First link of a small ceiling robot: it hangs from joint 1 and carries joint 2, whose level axis crosses the upright joint 1 axis. Datum: that crossing.

- Joint 1 output: face 285 mm up, 90 mm across, 60 mm pilot, twelve M3 threads on a 74 mm circle, a 4 mm dowel at radius 37.5. The fixed plate is 44 mm above this face.
- Joint 2 actuator: seats on a face 140 mm behind the joint 1 axis, 74 mm body, six M4 threads on an 83 mm circle. With its plugs it reaches 57 mm behind the face.
- With the forearm folded, the next links sweep a radius of 236 mm about joint 2, and extend back to 139 mm. They must pass. The controller bars the joint angles that would bring the forearm against this link.
- A 20 mm cable bundle runs hidden from joint to joint and must be reachable.
- Load: 250 N sideways, 507 mm from joint 1's axis. Stiffness matters.
- 400 a year.

The sweep forces a C: over the top, down behind, and forward to a foot. The push twists it with 250 × 0.507 = 127 N m. An open channel would hide the cables but twist badly, so the column is a closed box that doubles as the cable duct.

A hollow C can't be milled from one piece at a sensible cost, so it is sand-cast in A356 round a core, heat-treated to T6, and milled at its seats. The duct's walls are 8 mm; the rims round the joint 1 pocket and the foot are 5.5 and 6 mm. Away from the windows, the twist makes only about 127,000 / (2 × 3,000 × 8) = 2.6 MPa, so the section is there for stiffness.

The underside is at 240 mm, 4 mm clear of the sweep, and the column's front is at 168 mm. Three windows, in the top, the back and the foot, hold the core and later give access to the cables. Twelve holes from below lead the driver to the joint 1 screws, each with 7 mm of metal under its head.

The model, in build123d:

```python
"""C-arm."""

import math
from functools import cache
from typing import NamedTuple
from build123d import *

STOCK = 2
DRAFT = 1.2
CAST_FILLET = 3
LEAD = 0.5
PITCH = {2: 0.4, 2.5: 0.45, 3: 0.5, 4: 0.7, 5: 0.8}
CLEAR = {2.5: 2.9, 3: 3.4, 4: 4.5}
DRILL_POINT, SINK_D = 140, 6.72  # ISO 10642 M3 head


class Unit(NamedTuple):
    """A hollow actuator. z runs from the reducer's output face to the encoder."""
    output_d: float
    output_len: float
    output_pcd: float
    output_screws: int
    cover: float  # thickness of the output cover
    spigot_d: float
    ring_d: float
    ring_pcd: float
    ring_screws: int
    face: float  # the circular spline's face
    cam_d: float
    shaft_d: float
    shoulder_d: float
    bearing_d: float
    bearing_w: float
    seal_d: float
    stator_d: float
    stator_len: float
    rotor_d: float
    body_d: float
    flange_d: float
    mount_pcd: float
    mount_screw: int
    brake_pcd: float

    split = property(lambda u: u.front - HOUSING_PILOT)  # motor flange to housing
    seat = property(lambda u: u.face + 15)  # the face that lies on the link
    front = property(lambda u: u.face + 8.5)  # inner side of the front bearing
    stator = property(lambda u: u.front + RETAINER_T + 1.5)
    rear = property(lambda u: u.stator + u.stator_len + 1.5)  # inner side of the rear bearing
    back = property(lambda u: u.rear + u.bearing_w + 2)
    shaft_end = property(lambda u: u.back + BRAKE_HUB_LEN + CODE_RING_LEN)
    end = property(lambda u: u.shaft_end + CODE_GAP + PCB)  # back of the encoder board
    cap = property(lambda u: u.end + BUSH_FLANGE + CAP_T)  # back of the encoder cap
    seal = property(lambda u: u.cover + 1.5)
    cam_screw = property(lambda u: u.face - 10.5)
    key = property(lambda u: u.shaft_end - KEY_LEN)  # from here to its end the shaft has a flat for brake hub and code ring
    hub_d = property(lambda u: u.shaft_d + 8)
    brake_d = property(lambda u: u.body_d - 6)
    brake_pilot = property(lambda u: u.bearing_d + 3)
    sleeve_d = property(lambda u: u.shaft_d - 2 * (SHAFT_WALL + SLEEVE_GAP))
    way = property(lambda u: u.sleeve_d - 2 * SLEEVE_WALL)  # the harness runs in this bore
    bush_d = property(lambda u: u.shaft_d + 1)
    sleeve_pcd = property(lambda u: u.shaft_d + 4)
    dowel_r = property(lambda u: (u.spigot_d + u.output_d) / 4)
    output_bolts = property(lambda u: circle_of(u.output_pcd, u.output_screws, 90 + 180 / u.output_screws))
    earth_r = property(lambda u: u.mount_pcd / 2)
    ring_bolts = property(lambda u: circle_of(u.ring_pcd, u.ring_screws))
    mount_bolts = property(lambda u: circle_of(u.mount_pcd, 6))
    housing_bolts = property(lambda u: circle_of(u.mount_pcd, 2, 90))
    retainer_bolts = property(lambda u: circle_of(u.bearing_d + 8, 3, 180 / u.ring_screws))
    brake_bolts = property(lambda u: circle_of(u.brake_pcd, 4, 45))
    sleeve_bolts = property(lambda u: circle_of(u.sleeve_pcd, 2))


LARGE = Unit(output_d=90, output_len=21.5, output_pcd=74, output_screws=12, cover=5, spigot_d=60, ring_d=70, ring_pcd=62, ring_screws=12,
             face=29, cam_d=50, shaft_d=30, shoulder_d=33, bearing_d=42, bearing_w=7, seal_d=37, stator_d=68, stator_len=18,
             rotor_d=45, body_d=74, flange_d=90, mount_pcd=83, mount_screw=4, brake_pcd=59)
SPIGOT_LEN = 2.5
HOUSING_PILOT = 3.5
SHAFT_WALL = 1.5
KEY_LEN = 13
RETAINER_T = 2.5
BRAKE_HUB_LEN = 10
CODE_RING_LEN = 5.5
CODE_GAP = 0.8
PCB = 1.6
SLEEVE_WALL = 0.85
SLEEVE_GAP = 0.4
BUSH_FLANGE = 1
CAP_T = 1.5
BULKHEAD, DOWEL_D, DOWEL_LEN = 8, 4, 8
OUTPUT_GRIP, OUTPUT_SPOT = 7, 7.5  # J1 to J3: the wall under an output screw, and its spot face
SPOT_D, LUG_SEAT = 9.6, 7.4  # spot face for an M4 head or an earth lug; wall under the lug
PLATE_Z = 329
DRUM_R, DRUM_TOP, C_UNDER, C_WALL, C_EDGE = 53, 327, 240, 8, 4
C_STEP_Y, C_TOP, C_COVER_Y, C_COVER_T = 40, 300, 66, 3
C_KNEE, C_FRONT, C_BACK, C_BACK_R, C_BEND_Z = (136, 168, 204), 168, 215, 135, 190
C_PLAN = ((53, 60), (49, 152), (38, 218))  # half width at y
FOOT_Y, FOOT_ROOM_R, POCKET_R, CABLE_WAY = 140, 47, 47.5, 46
LAMP_Z = 169
LAMP_SCREWS, LAMP_LEAD_X = [(x, LAMP_Z) for x in (-28, 28)], 16
C_TOP_WINDOW, C_BACK_WINDOW, C_FOOT_WINDOW = (78, 124), (96, 134), 60  # the duct is a closed box between them
C_BOSSES = ((54, 2, 257), (54, 61, 257), (51.5, 120, 257), (47, 170, 226), (44, 191, 183), (42.5, 201, 122))
C_TOP_SCREWS = [(s * x, y) for x, y in ((48.5, 73), (45.8, 140)) for s in (-1, 1)]
C_STEP_SCREWS, C_STEP_SEAT = [(x, 48) for x in (-48.5, 48.5)], C_TOP + 2
C_TAIL_SCREWS = [(x, 184) for x in (-28, 28)]
C_PANEL_SCREWS = [(s * x, z) for x, z in ((28, 155), (43, 25.5), (25.5, -43)) for s in (-1, 1)]
TIE_PITCH = 44
TIE_BACK_AT = (203.5, 115)
J1_OUT = PLATE_Z - LARGE.seat
ACCESS_D = 6.5
X, Y, Z = Vector(1, 0, 0), Vector(0, 1, 0), Vector(0, 0, 1)


def at_x(x):
    """Sketch plane with coordinates (y, z); its normal is +x."""
    return Plane.YZ.offset(x)


def at_y(y):
    """Sketch plane with coordinates (x, z); its normal is -y."""
    return Plane.XZ.offset(-y)


def at_z(z):
    return Plane.XY.offset(z)


def polar(r, angle):
    return r * math.cos(math.radians(angle)), r * math.sin(math.radians(angle))


def circle_of(pcd, count, first=0):
    return [polar(pcd / 2, first + 360 * k / count) for k in range(count)]


def lean(height, angle=DRAFT):
    return height * math.tan(math.radians(angle))


def outline(corners):
    """A polygon; a corner's third number is its radius."""
    points = [c[:2] for c in corners]
    if sum(a[0] * b[1] - a[1] * b[0] for a, b in zip(points, points[1:] + points[:1])) < 0:
        points.reverse()
    with BuildSketch() as sketch:
        Polygon(*points, align=None)
        for x, y, radius in (c for c in corners if len(c) == 3):
            fillet(sketch.vertices().sort_by_distance((x, y, 0))[0], radius)
    return sketch.sketch


def window(x0, x1, y0, y1, radius=0):
    return outline([(x, y, radius) if radius else (x, y) for x, y in ((x0, y0), (x1, y0), (x1, y1), (x0, y1))])


def discs(d, *centres):
    with BuildSketch() as sketch, Locations(*(centres or [(0, 0)])):
        Circle(d / 2)
    return sketch.sketch


def prism(sketch, plane, start, end):
    """The sketch, drawn out between two coordinates of at_x, at_y or at_z."""
    way = plane(end).origin - plane(start).origin
    with BuildPart() as body:
        extrude(plane(start) * sketch, way.length, dir=way.normalized())
    return body.part


def drafted(sketch, plane, parting, *ends, angle=DRAFT):
    """The sketch at a parting, narrowing from there to each end."""
    with BuildPart() as body:
        for end in ends:
            height = (plane(end).origin - plane(parting).origin).dot(plane(0).z_dir)
            half = extrude(sketch, abs(height), dir=Z, taper=angle, mode=Mode.PRIVATE)
            add(plane(parting) * (half if height > 0 else half.mirror(Plane.XY)))
    return body.part


def turned(profile):
    """A solid of revolution about z from (diameter, z) pairs."""
    with BuildPart() as body:
        revolve(Plane.XZ * outline([(p[0] / 2, *p[1:]) for p in profile]), Axis.Z)
    return body.part


class Drilling(NamedTuple):
    kind: str  # drill, tap, ream, spot (flat bottom) or sink (countersunk)
    at: tuple
    into: Vector
    d: float
    depth: float
    blind: bool = False

    core = property(lambda h: {"tap": h.d - PITCH.get(h.d, 0), "ream": round(h.d - 0.2, 1)}.get(h.kind, h.d))
    core_depth = property(lambda h: h.depth + {"tap": 3 * PITCH.get(h.d, 0), "ream": 1}.get(h.kind, 0))


def drill(holes):
    """Cuts a table of holes out of the part that is being built."""
    tools = []
    for h in holes:
        profile = [(0, 0), (SINK_D, 0), (h.d, (SINK_D - h.d) / 2)] if h.kind == "sink" else [(0, 0), (h.d, 0)]
        profile.append((h.d, h.depth))
        if h.blind:
            profile += [(h.core, h.depth), (h.core, h.core_depth), (0, h.core_depth + lean(h.core / 2, 90 - DRILL_POINT / 2))]
        else:
            profile.append((0, h.depth))
        tools.append(Plane(h.at, z_dir=h.into) * turned(profile))
    add(tools, mode=Mode.SUBTRACT)


def bore(at, into, d, depth):
    """Cuts an H7 seat with its lead-in out of the part that is being built."""
    add(Plane(at, z_dir=into) * turned([(0, 0), (d + 2 * LEAD, 0), (d, LEAD), (d, depth), (0, depth)]), mode=Mode.SUBTRACT)


def cut(*bodies):
    add(list(bodies), mode=Mode.SUBTRACT)


def keep(body):
    add(body, mode=Mode.INTERSECT)


def c_plan(inset):
    """The arm seen from above: the drum, and flanks that close in toward the back."""
    (x0, y0), (x1, y1), (x2, y2) = C_PLAN
    side = [(x0 - inset, 0), (x0 - inset, y0, 200), (x1 - inset, y1, 30), (2 * x2 - x1 - inset, 2 * y2 - y1)]
    with BuildSketch() as sketch:
        add(outline([*side, *((-p[0], *p[1:]) for p in reversed(side))]))
        Circle(DRUM_R - inset)
    return sketch.sketch


def c_throat(inset):
    """The inner side of the C, from the drum down the column."""
    return [(-2 * DRUM_R, C_UNDER + inset), (C_KNEE[0] + inset / 2, C_UNDER + inset, 10 + inset),
            (C_KNEE[1] + inset, C_KNEE[2] + inset / 2, 80 + inset), (C_FRONT + inset, -DRUM_R)]


def c_half(profile, inset, edge):
    """The half on +x of what the side profile and the plan have in common, with the throat's edge rounded."""
    with BuildPart() as half:
        add(drafted(profile, at_x, -10, 2 * DRUM_R))
        keep(prism(c_plan(inset), at_z, 0, 2 * DRUM_TOP))
        throat = [f for f in half.faces() if abs(f.normal_at().X) < 0.1 and f.center().Z > 1 and f.normal_at().dot(Y + Z) < -0.5 and f.area > 100 and f.center().X > 5]
        rim = [e for f in throat for e in f.edges() if e.bounding_box().max.X > -9 and e.center().Z > 1 and sum(e in g.edges() for g in throat) == 1]
        fillet(rim, edge)
        split(bisect_by=Plane.YZ)
        if inset:  # the duct's roof too
            fillet(half.edges().sort_by_distance((DRUM_R, C_BACK - 25, C_UNDER + 10))[0], edge)
    return half.part


@cache
def c_arm_outside():
    """As cast, with stock on the top, the foot's face and the back."""
    with BuildSketch() as profile:
        with Locations((C_BACK - C_BACK_R, C_BEND_Z)):
            Circle(C_BACK_R)
        add(outline([(-2 * DRUM_R, -DRUM_R), (C_BACK + STOCK + 1, -DRUM_R), (C_BACK + STOCK + 1, C_BEND_Z - 8), (C_BACK - 1, C_BEND_Z),
                     (C_COVER_Y, DRUM_TOP), (-2 * DRUM_R, DRUM_TOP)]))
        add(outline([*c_throat(0), (2 * C_BACK, -DRUM_R), (2 * C_BACK, C_TOP + C_COVER_T + 1), (-2 * DRUM_R, C_TOP + C_COVER_T + 1)]), mode=Mode.INTERSECT)
    with BuildSketch() as crown:
        add(c_plan(0))
        add(outline([(0, -2 * DRUM_R), (2 * DRUM_R, -2 * DRUM_R), (2 * DRUM_R, C_STEP_Y - 22), (20, DRUM_R + 1, 60), (0, DRUM_R + 1.5)]), mode=Mode.INTERSECT)
    with BuildPart() as foot:
        add(prism(discs(2 * DRUM_R), at_y, FOOT_Y - 10, C_BACK + 10))
        keep(drafted(window(FOOT_Y - STOCK - 1, C_BACK + STOCK + 1, -2 * DRUM_R, 2 * DRUM_R), at_x, -10, 2 * DRUM_R))
        split(bisect_by=Plane.YZ)
    with BuildPart() as arm:
        add(c_half(profile.sketch, 0, C_EDGE))
        add(prism(crown.sketch, at_z, C_TOP, DRUM_TOP + 10))
        cut(prism(outline([(0, DRUM_TOP + STOCK + 1), (60, DRUM_TOP + STOCK + 1 - lean(60)), (60, DRUM_TOP + 20), (0, DRUM_TOP + 20)]), at_y, -60, 60))
        add(foot.part)
        add([drafted(discs(11, (y, z)), at_x, x - 4, x, angle=15) for x, y, z in C_BOSSES])
        mirror(about=Plane.YZ)
    return arm.part


@cache
def c_arm_core():
    """The cable duct, the room of the J2 motor and the pocket of the J1 reducer, with their prints."""
    far, deck = C_BACK + 25, J1_OUT - BULKHEAD - STOCK
    back, roof, above = C_BACK - C_WALL, C_TOP - C_WALL, C_TOP + 25
    (low, high), (near, beyond) = C_BACK_WINDOW, C_TOP_WINDOW
    r = C_BACK_R - C_WALL
    sweep = math.asin((roof - C_BEND_Z) / r)
    profile = outline([*c_throat(C_WALL), (far, -DRUM_R), (far, C_FOOT_WINDOW), (back, C_FOOT_WINDOW, 3), (back, low, 3), (far, low), (far, high), (back, high, 3),
                       (back, C_BEND_Z + r * math.tan(sweep / 2), r - 12), (back - r * (1 - math.cos(sweep)), roof, 10),
                       (beyond, roof, 3), (beyond, above), (near, above), (near, roof, 3),
                       (DRUM_R + 1, roof, 5), (DRUM_R + 1, deck, 6), (-2 * DRUM_R, deck)])
    ledge = TIE_PITCH / 2 - 6
    with BuildPart() as core:
        add(c_half(profile, C_WALL, CAST_FILLET))
        cut(drafted(window(C_FRONT - 2.5, TIE_BACK_AT[0] + 2.5, TIE_BACK_AT[1] - 6.5, TIE_BACK_AT[1] + 6.5, 1), at_x, DRUM_R, ledge))
        mirror(about=Plane.YZ)
        add(turned([(0, deck - 2), (CABLE_WAY, deck - 2), (CABLE_WAY, J1_OUT + STOCK - 0.5), (2 * POCKET_R, J1_OUT + STOCK, CAST_FILLET),
                    (2 * POCKET_R, DRUM_TOP + 25), (0, DRUM_TOP + 26)]))
        floor = FOOT_Y + BULKHEAD + STOCK
        add(Plane((0, 0, 0), z_dir=Y) * turned([(0, FOOT_Y - 26), (LARGE.body_d - 2 * STOCK, FOOT_Y - 25), (LARGE.body_d - 2 * STOCK, floor),
                                                (2 * FOOT_ROOM_R, floor + 0.3, CAST_FILLET), (2 * FOOT_ROOM_R, far + 1), (0, far + 2)]))
    return core.part


def c_arm_holes():
    bolts, mounts = LARGE.output_bolts, LARGE.mount_bolts
    return [*(Drilling("spot", (x, y, C_UNDER), Z, OUTPUT_SPOT, J1_OUT - OUTPUT_GRIP - C_UNDER) for x, y in bolts),
            *(Drilling("drill", (x, y, J1_OUT - OUTPUT_GRIP), Z, CLEAR[3], OUTPUT_GRIP) for x, y in bolts),
            Drilling("ream", (0, LARGE.dowel_r, J1_OUT), -Z, DOWEL_D, DOWEL_LEN / 2 + 0.5, True),
            *(Drilling("spot", (x, FOOT_Y + BULKHEAD + 5, z), -Y, SPOT_D, 5) for x, z in mounts),
            Drilling("spot", (0, FOOT_Y + LUG_SEAT + 6, LARGE.earth_r), -Y, SPOT_D, 6),
            Drilling("tap", (0, FOOT_Y, LARGE.earth_r), Y, 4, BULKHEAD + STOCK),
            *(Drilling("drill", (x, FOOT_Y, z), Y, CLEAR[4], BULKHEAD) for x, z in mounts),
            *(Drilling("tap", (x, y, C_TOP), -Z, 3, 7, True) for x, y in C_TOP_SCREWS),
            *(Drilling("spot", (x, y, C_STEP_SEAT + 3), -Z, ACCESS_D, 3) for x, y in C_STEP_SCREWS),
            *(Drilling("tap", (x, y, C_STEP_SEAT), -Z, 3, 7, True) for x, y in C_STEP_SCREWS),
            *(Drilling("tap", (x, C_BACK, z), -Y, 3, 9, z < C_FOOT_WINDOW) for x, z in C_TAIL_SCREWS + C_PANEL_SCREWS + LAMP_SCREWS),
            *(Drilling("tap", (s * TIE_PITCH / 2, *TIE_BACK_AT), -Y, 4, 8, True) for s in (-1, 1)),
            Drilling("drill", (LAMP_LEAD_X, C_BACK, LAMP_Z), -Y, CLEAR[4], C_WALL + 1),
            *(Drilling("tap", (s * x, y, z), -s * X, 4, 10) for x, y, z in C_BOSSES[:-1] for s in (-1, 1)),
            *(Drilling("tap", (s * x, y, z), -s * X, 4, 4, True) for x, y, z in C_BOSSES[-1:] for s in (-1, 1))]


@cache
def make_c_arm():
    with BuildPart() as arm:
        add(c_arm_outside())
        cut(c_arm_core())
        # faces: drum, cover seats, foot, cable ledges
        cut(prism(window(-60, 60, -60, 60), at_z, DRUM_TOP, DRUM_TOP + 10), prism(window(-60, 60, C_COVER_Y, C_BACK), at_z, C_TOP, C_TOP + 10))
        cut(prism(window(-60, 60, -60, C_TOP), at_y, C_BACK, C_BACK + 10), prism(discs(120), at_y, FOOT_Y - 10, FOOT_Y))
        cut(prism(tie_seat(TIE_BACK_AT[1]), at_y, TIE_BACK_AT[0], TIE_BACK_AT[0] + 5))
        # seats of the J1 output and the J2 motor
        cut(prism(discs(LARGE.output_d + 2), at_z, J1_OUT, J1_OUT + 10))
        bore((0, 0, J1_OUT), -Z, LARGE.spigot_d, SPIGOT_LEN + 0.5)
        bore((0, FOOT_Y, 0), Y, LARGE.body_d, BULKHEAD + 3)
        drill(c_arm_holes())
    return arm.part


def tie_seat(at):
    return window(-TIE_PITCH / 2 - 7, TIE_PITCH / 2 + 7, at - 16, at + 16, 9)


result = make_c_arm()
```
